Over the index knuckle of an air-driven training glove, a cloth panel joins the hand wrap to the finger and carries two plastic frames. Measure from the centre of the front frame, backward along the finger. The rear frame is centred at 35 mm; both are 17 mm long and 18 mm wide, and each is riveted through two 3 mm collars, 5.8 mm either side of the middle. The knuckle bends 86° between them, about 10 mm under the cloth. The next panel butts on 6 mm ahead of the datum. The 3 mm wrap ends at 41 mm, with a notch there 14 mm wide and 4.5 mm deep, its middle about 2.5 mm off the finger's, away from the thumb. The finger part is 23 mm wide outside, and the thumb side of the hand must be covered too. Cloth can't be gathered in sewing. We need 20,000 a year.

Bending 86° at 10 mm depth asks for about 15 mm more cloth between the frames, and gathers are ruled out. I use 2 mm stretch neoprene foam, die-cut, with two slots of 3 x 14.8 mm placed 12 mm apart over the middle of the gap. They open as the knuckle bends, so only the cloth at the sides has to stretch.

The rear frame reaches back to 43.5 mm, past the wrap's edge. A tongue 12.6 mm wide therefore runs on to 46 mm in the wrap's notch, so the frame's rear end and its rivets bear on this panel too. As the notch sits off the finger's middle, the tongue laps about 2 mm onto the wrap on the thumb side and has about 3 mm free on the other. The tongue's end is tacked down.

The sides fold down over a 2 mm inner radius. On the thumb side the fold is 70° instead of 90°, and the panel flares down the side of the hand. Four 3 mm holes take the collars.

CAD program (CadQuery, mm):

```python
"""Index knuckle back. From the wrap's front edge to the first middle clip; it carries the whole root clip, if need be on a tongue whose end is tacked to the wrap.

The outer fingers' panels reach down the hand's sides."""

from math import copysign, cos, radians, sin
import cadquery as cq

FOLDS = 12
FOLD_PITCH = 1.5  # under suction
BELLOWS_L = FOLDS * FOLD_PITCH
CLIP_L = 17
CLIP_FOOT = -9.5
STUD_Y = 5.8
COLLAR_D = 3
LINK = CLIP_L + BELLOWS_L
INDEX = ((-50.5, -36, 161), 3, 29.5, -5)
KNUCKLE = (21, 70, -23)
CLOTH = 2
STALL_W = 23
SHOULDER_R = 2
EDGE_Z = -13.5
BACK_SEAM = 2 * COLLAR_D  # from a middle clip's studs to the seam between two panels
EASE_W, EASE_L, EASE_PITCH = 3, 14.8, 12  # two slots under each bellows open as the joint bends, in place of cloth that gathers
TONGUE_W, TONGUE_END, TONGUE_R = 12.6, -46, 3  # under the root clip; it lies in the wrap's notch
WRAP_FRONT = -20


def pose(origin, spread, rise, roll=0):
    return (
        cq.Location(origin)
        * cq.Location((0, 0, 0), (0, 0, 1), 180 + spread)
        * cq.Location((0, 0, 0), (0, 1, 0), -rise)
        * cq.Location((0, 0, 0), (1, 0, 0), roll)
    )


LINING_Z = CLIP_FOOT - CLOTH
SIDE_EDGE = [(-11, -14.5), (-16, -18), (-21, -23), (-26, -32), (-38, -43)]  # of the outer finger's knuckle panel
FOLD_ANGLE = radians(70)  # of the outer side; the other side folds square


def prism(outline, depth):
    """A side view (x, z), drawn out across."""
    return cq.Workplane("XZ", origin=(0, 0, -LINING_Z)).polyline(outline).close().extrude(depth)


def cloth(sheet, keep):
    """Die-cut cloth, rolled along X: what lies inside keep, with edges square to its face."""
    pieces = []
    for face in sheet.faces().vals():
        for piece in face.intersect(keep.val()).Faces():
            side = face.normalAt().dot(piece.normalAt())
            pieces.append(piece.thicken(copysign(CLOTH, side)))
    return cq.Workplane("XY").newObject(pieces).combine()


hem = 2 - KNUCKLE[0]
top = [(-75, 20), (BACK_SEAM, 20), (BACK_SEAM, EDGE_Z), (0, EDGE_Z)]
web = [(-10, hem), (-27, hem), (-36, EDGE_Z), (-75, EDGE_Z)]
far = top + web
near = top + SIDE_EDGE + [(-75, SIDE_EDGE[-1][1])]

ahead_of_wrap = (
    cq.Workplane("XY")
    .box(200, 400, 400, centered=False)
    .translate((WRAP_FRONT - 200, -200, -100))
    .val()
    .moved(cq.Location((0, 0, -LINING_Z)) * pose(*INDEX).inverse)
)
keep = prism(far, 40).union(prism(near, -40)).intersect(cq.Workplane(obj=ahead_of_wrap))

# The underside of the cloth, seen along its folds
flat = STALL_W / 2 - CLOTH - SHOULDER_R
underside = (
    cq.Workplane("YZ")
    .moveTo(-flat - SHOULDER_R, -SHOULDER_R - 50)
    .lineTo(-flat - SHOULDER_R, -SHOULDER_R)
    .tangentArcPoint((SHOULDER_R, SHOULDER_R))
    .lineTo(flat, 0)
    .tangentArcPoint((SHOULDER_R * sin(FOLD_ANGLE), SHOULDER_R * (cos(FOLD_ANGLE) - 1)))
    .line(50 * cos(FOLD_ANGLE), -50 * sin(FOLD_ANGLE))
    .close()
    .extrude(150, both=True)
    .faces("not(|X or <Z)")
)

tongue = (
    cq.Workplane("XY")
    .box(LINK, TONGUE_W, CLOTH, centered=(False, True, False))
    .edges("|Z")
    .fillet(TONGUE_R)
    .translate((TONGUE_END, 0, 0))
)

# The die takes out the slots over the joint, and two holes for each clip plate's collars
back = (
    cloth(underside, keep)
    .union(tongue)
    .pushPoints([(-LINK / 2 + side * EASE_PITCH / 2, 0) for side in (-1, 1)])
    .slot2D(EASE_L, EASE_W, 90)
    .cutBlind(CLOTH)
    .pushPoints([(x, side * STUD_Y) for x in (-LINK, 0) for side in (-1, 1)])
    .circle(COLLAR_D / 2)
    .cutBlind(CLOTH)
)

result = back
```
